The small gearbox of a sweeping brush on a robot vacuum cleaner needs a cover that also carries its motor; 200,000 a year. Measured along the gearbox from the brush axis, and down from the case's rim (mm): a pin 2 mm thick at 16.5 reaches 0.9 above the rim and holds a gear whose top is 0.5 below it; the motor at 33 has a 6.2 boss and two M2 holes 16 apart, which 4 mm screws may enter by only 2; case screws of 2.2 stand at -17.5 and 47.5. The brush gear has a 3.8 bore, 7.3 deep, that opens 4.2 below the rim and needs an upper bearing there; the rim is 34 wide around the first two axes and 25 around the motor, and a jammed brush puts about 4.3 N on the teeth, in dust.

Three axes 16.5 mm apart depend on this plate, so it is moulded in stiff PA6-GF30 with all seats in one tool.

The plate is 2 mm thick. The motor's 4 mm screws then enter the can by exactly the permitted 2 mm. A 6.25 mm hole centres the motor on its boss.

The brush gear's upper bearing is a tapered post, 8.5 mm long and 3.65 mm thick at its root, that dips into the gear's bore. It takes its share of the 4.3 N tooth load without a separate pin.

The middle pin ends in a blind seat 1.5 mm deep, with a chamfer that finds the pin when the cover goes on. The low boss around it leaves the gear 0.1 mm of play at this end. The outline follows the case's rim, with an ear at each end for a screw.

CAD program (CadQuery, mm):

```python
"""Side cover. x runs from the brush axis to the motor; the case's rim lies at z = 35.5, with the case below it and the motor above."""

import cadquery as cq

SIDES = (1, -1)  # left, right
THIN = 2
SLIGHT = 0.6
LEAD_IN = 0.4
SMALL_CLEAR = 2.4
DECK = 35.5
SIDE_PINION, SIDE_GEAR = (0.5, 10, 0.3, 20), (0.5, 56, -0.3, 20)
PIN_D = 2
PIN_SEAT = PIN_D + 0.04  # the pins are shut in between two blind seats


def centres(a, b):
    return a[0] * (a[1] + b[1]) / 2


SIDE_MOTOR = (24.4, 18.4, 6.2, 2, 2, 16)
SIDE_STAGE = centres(SIDE_PINION, SIDE_GEAR)
SIDE_FLOOR = 28
SIDE_CASE_R = 17
SIDE_NOSE_R = 12.5
SIDE_SCREWS = [(-17.5, 0), (47.5, 0)]


def level(z):
    return cq.Workplane("XY", origin=(0, 0, z))


def boss_post(x, z0, z1, d):
    """A round post that tapers from z0 to z1."""
    return level(z0).center(x, 0).circle(d / 2).extrude(z1 - z0, taper=SLIGHT)


def side_plate(z, thickness):
    """A plate with the plan of a side gearbox."""
    case = level(z).center(SIDE_STAGE / 2, 0).slot2D(SIDE_STAGE + 2 * SIDE_CASE_R, 2 * SIDE_CASE_R).extrude(thickness)
    nose = level(z).center(1.5 * SIDE_STAGE, 0).slot2D(SIDE_STAGE + 2 * SIDE_NOSE_R, 2 * SIDE_NOSE_R).extrude(thickness)
    return case.union(nose)


_, _, boss, _, screw, spacing = SIDE_MOTOR

cover = (
    side_plate(DECK, THIN)
    .union(level(DECK).pushPoints(SIDE_SCREWS).circle(2.9).extrude(THIN))
    .union(boss_post(0, DECK, SIDE_FLOOR - 1, 3.65))  # the brush gear's upper journal
    .union(boss_post(SIDE_STAGE, DECK, DECK - 0.4, 5))
)

# the pin's blind seat, with a chamfer at its mouth
pin_seat = level(DECK - 1).center(SIDE_STAGE, 0).circle(PIN_SEAT / 2).extrude(2.1)
lead_in = cq.Solid.makeCone(
    PIN_D / 2 + LEAD_IN, PIN_D / 2 - LEAD_IN, 2 * LEAD_IN, pnt=cq.Vector(SIDE_STAGE, 0, DECK - 0.4)
)
cover = cover.cut(pin_seat).cut(cq.Workplane(obj=lead_in))

# the motor's boss and screws, and the cover's own screws
motor_screws = [(2 * SIDE_STAGE, s * spacing / 2) for s in SIDES]
cover = (
    cover
    .cut(level(DECK).center(2 * SIDE_STAGE, 0).circle((boss + 0.05) / 2).extrude(THIN))
    .cut(level(DECK).pushPoints(motor_screws).circle((screw + 0.2) / 2).extrude(THIN))
    .cut(level(DECK).pushPoints(SIDE_SCREWS).circle(SMALL_CLEAR / 2).extrude(THIN))
)

result = cover
```
